The rotator joins a disposable Y connector to a guiding catheter: fingers lock it on, and it then turns on the connector's hub. Heights start at the male luer's tip.

- Catheter: female luer lock, ISO 80369-7; up to 100 N mm to lock.
- Hub, entering from above: nose Ø5.34 at 11.3, spigot Ø5.40 at 14.4, journal Ø8.04 to 8.09 from there to 16.6, flange Ø8.8 up to 18.2. It wants 0.2 mm of play on its bearing diameters and 0.1 mm under the nose. Its passage opens to 3.65 mm.
- Seal: ring on the spigot, Ø8.75 when fitted, needing a bore of about 8.2 mm from 12.4 to 14.4.
- Retainer: polycarbonate ring, ultrasonically welded to the rim at 19.0. Its skirt, Ø11.48 inside, reaches down to 18.4, its inner lip, Ø8.95, to 18.3. Its weld ridge has a 0.06 mm² section on Ø10.2.
- 2.67 mm devices pass down through it.
- Clear; blood, contrast medium, ethylene oxide; 500,000 a year.

The standard fixes the lower end: a 6% cone from 3.98 mm at the tip, and a collar with a two-start thread. I use its largest bore, 2.9 mm, which clears the 2.67 mm device. A funnel from 3.65 mm leads tips into it.

Above, the bores step up for nose, seal and flange. The pocket is at least 9.05 mm wide, so the fitted seal enters freely, and a ramp then squeezes it into the 8.2 mm bore. Bevels on both edges of the rim take the melt from the weld.

Eight ribs, 12.7 mm across, turn 100 N mm into 16 N at the fingers.

It is injection moulded in polycarbonate, which is clear and welds to the retainer. An unscrewing sleeve forms cone and lock thread, and the ribs are drafted both ways from their parting line. The cone's wall is only 0.54 mm at the tip, but it thickens to 0.84 mm within 10 mm, a short way for polycarbonate to fill. So a core pin moulds the bore to size, polished lengthwise because the bore has no draft.

CAD program (build123d, mm):

```python
"""Rotator."""

from math import ceil, radians, tan
from build123d import *

DRAFT = 0.6
PLAY = 0.2  # on the diameter of the swivel's bearings
PASSAGE_D = 3.35  # the hub's passage, before it opens at the nose
LUER_TAPER = 0.06
MALE_TIP_D = 3.98
MALE_BORE, TIP_CHAMFER = 2.9, 0.1  # the standard's upper limit, so that 8 Fr is the most that passes right through
LOCK_D, LOCK_CREST_D, LOCK_LEAD, LOCK_STARTS, LOCK_Z = 8.0, 7.0, 5.0, 2, 0.5
LUER_CREST_W, LUER_FLANK = 0.4, 25
BARREL_D, BARREL_Z, COLLAR_TOP = 11.4, 2.15, 10.1
GRIP_D, GRIP_Z, GRIP_PARTING, GRIP_TOP = 12.7, 2.5, 15.1, 18.1
RIBS, RIB_W = 8, 1.9
PILOT_Z, GROOVE_Z, RAMP_Z, POCKET_Z = 11.2, 12.4, 15.5, 16.5  # its bores, from below; the ramp leads the seal in
GROOVE_D, POCKET_D = 8.2, 9.1  # the pocket is wider than the fitted seal
BORE_LEAD_IN = 0.3  # on both sides of the swivel's gap, so that nothing snags going in or out
WELD_Z = 19.0
TRAP_W, TRAP_H = 0.2, 0.3  # bevels on both edges of the rim, which take the melt
JOURNAL_Z = 14.4
SPIGOT_D = 5.4


def drafted(length, draft=DRAFT):
    """What the draft adds to a diameter over a length."""
    return 2 * length * tan(radians(draft))


def turned(*outline, rounds=None):
    """A solid of revolution about Z from (diameter, height) corners; rounds gives a radius by corner number."""
    corners = [(d / 2, z) for d, z in outline]
    with BuildPart(mode=Mode.PRIVATE) as solid:
        with BuildSketch(Plane.XZ) as section:
            Polygon(*corners, align=None)
            for corner, radius in (rounds or {}).items():
                fillet(section.vertices().sort_by_distance(corners[corner])[0], radius)
        revolve(axis=Axis.Z)
    return solid.part


def ridge(root_d, crest_d, crest_w, flank, lead, degrees=360):
    """A right-hand thread's ridge, from +X at z = 0, with its foot sunk a little into the wall."""
    crest = crest_d / 2
    foot = root_d / 2 + (0.05 if root_d > crest_d else -0.05)
    foot_w = crest_w + 2 * abs(crest - foot) * tan(radians(flank))
    with BuildPart(mode=Mode.PRIVATE) as turn:
        with BuildLine():
            Helix(lead, lead * degrees / 360, crest)
        with BuildSketch(Plane.XZ):
            Polygon((foot, -foot_w / 2), (crest, -crest_w / 2), (crest, crest_w / 2), (foot, foot_w / 2), align=None)
        sweep(is_frenet=True)
    return turn.part


def thread(turn, lead, first, envelope, starts=1):
    """Turns of a ridge from the height first up through an envelope, which runs them out."""
    count = ceil((envelope.bounding_box().max.Z - first) / lead) + 1
    places = [Location((0, 0, first + k * lead), (0, 0, 360 * start / starts)) for start in range(starts) for k in range(count)]
    return [solid for place in places if (cut := (place * turn) & envelope) for solid in cut.solids()]


def inside_run_out(root_d, crest_d, mouth, ceiling):
    """The envelope of an inside thread: chamfered at its mouth, and sunk into its ceiling."""
    return turned((0, mouth + 0.4), (crest_d - 0.2, mouth + 0.4), (root_d + 0.2, mouth), (root_d + 0.2, ceiling + 0.1), (0, ceiling + 0.1))


def grip_rib(across, parting, ends, edge):
    """One rib on +X, drafted away from its parting line, with rounded edges."""
    with BuildPart(mode=Mode.PRIVATE) as rib:
        for z in sorted([parting, *ends]):
            less = drafted(abs(z - parting))
            with BuildSketch(Plane.XY.offset(z)), Locations((across / 2 - 0.8, 0)):
                Rectangle(1.6 - less, RIB_W - less)
        loft(ruled=True)
        outer = rib.edges().filter_by_position(Axis.X, across / 2 - 0.5, across)
        fillet([e for e in outer if abs(e.center().Z - parting) > 0.1], edge)
    return rib.part


pilot, rim = SPIGOT_D - drafted(JOURNAL_Z - PILOT_Z) + PLAY, BARREL_D - drafted(WELD_Z - GRIP_PARTING)
rib = grip_rib(GRIP_D, GRIP_PARTING, [GRIP_Z, GRIP_TOP], 0.5)
lock_thread = thread(ridge(LOCK_D, LOCK_CREST_D, LUER_CREST_W, LUER_FLANK, LOCK_LEAD), LOCK_LEAD, LOCK_Z,
                     inside_run_out(LOCK_D, LOCK_CREST_D, BARREL_Z, COLLAR_TOP), LOCK_STARTS)
with BuildPart() as rotator:
    add(turned(
        # Male cone and lock collar
        (MALE_BORE + 2 * TIP_CHAMFER, 0), (MALE_TIP_D, 0), (MALE_TIP_D + LUER_TAPER * COLLAR_TOP, COLLAR_TOP),
        (LOCK_D, COLLAR_TOP), (LOCK_D, BARREL_Z),
        # Barrel, and its rim with a flash trap on each side of the weld
        (BARREL_D - drafted(GRIP_PARTING - BARREL_Z), BARREL_Z), (BARREL_D, GRIP_PARTING),
        (rim, WELD_Z - TRAP_H), (rim - 2 * TRAP_W, WELD_Z), (POCKET_D + 2 * TRAP_W, WELD_Z), (POCKET_D, WELD_Z - TRAP_H),
        # Pocket for the hub's flange, and the ramp into the seal's bore
        (POCKET_D - drafted(WELD_Z - POCKET_Z), POCKET_Z), (GROOVE_D + drafted(RAMP_Z - GROOVE_Z), RAMP_Z), (GROOVE_D, GROOVE_Z),
        # Pilot for the spigot, whose floor stops the hub, and a funnel into the cone's bore
        (pilot + drafted(GROOVE_Z - PILOT_Z), GROOVE_Z), (pilot, PILOT_Z),
        (PASSAGE_D + BORE_LEAD_IN, PILOT_Z), (MALE_BORE, COLLAR_TOP), (MALE_BORE, TIP_CHAMFER),
        rounds={1: 0.1, 2: 0.4, 5: 0.4, 12: 1, 13: 0.25, 14: 0.15, 15: 0.2}))
    with PolarLocations(0, RIBS):
        add(rib)
    add(lock_thread)

result = rotator.part
```
